An easel's mast slides up and down in front of a frame with two cross rails. Something on its back must limit the travel both ways, and this part does that.

- The mast is 40 mm wide. Its back has two 2.8 mm pilots on the centreline, 20 mm apart and 19.5 mm deep.
- Fixed guides stand 0.5 mm from the mast's edges, and their backs are 0.5 mm behind the mast's.
- The rails are 16 mm thick with 2 mm rounded edges, just behind the mast, with 770 mm between their facing edges. The mast should travel at least 700 mm.
- Mast and holder weigh about 1.2 kg and may be let drop.
- The mast goes in from the top after the frame is glued, and must be removable.
- 3,000 a year are needed.

The mast can only go in past the rails without its stop, so the stop has to be screwed on afterwards and not glued. I make it a beech block, 30 mm wide, 16 mm thick and 48 mm long.

At 30 mm wide it stays 5 mm inside each edge of the mast and so never rubs on the backs of the guides. Its 16 mm thickness matches the rails, so when the mast drops the end lands on the full 12 mm flat between the rail's rounded edges. The length leaves 770 − 48 = 722 mm of travel.

Two 4 mm screws, 20 mm apart, keep it from turning. Their heads are countersunk into the back. The block is crosscut from planed strip with 2 mm rounded edges and drilled in a jig.

CAD program (CadQuery, mm):

```python
"""Mast stop. A block of planed strip behind the mast, which meets the frame rails."""

import cadquery as cq

BOARD = 16
EASE = 2
SCREW_HOLE = 4.5
SCREW_HEAD = 8
MAST_STOP_L, MAST_STOP_PITCH = 48, 20
BRACE_W = 30

stop = (
    cq.Workplane("XY")
    .box(BRACE_W, BOARD, MAST_STOP_L, centered=(True, False, True))
    .edges("|Z")
    .fillet(EASE)
    .copyWorkplane(cq.Workplane("ZX", origin=(0, BOARD, 0)))
    .pushPoints([(-MAST_STOP_PITCH / 2, 0), (MAST_STOP_PITCH / 2, 0)])
    .cskHole(SCREW_HOLE, SCREW_HEAD, 90)
)

result = stop
```
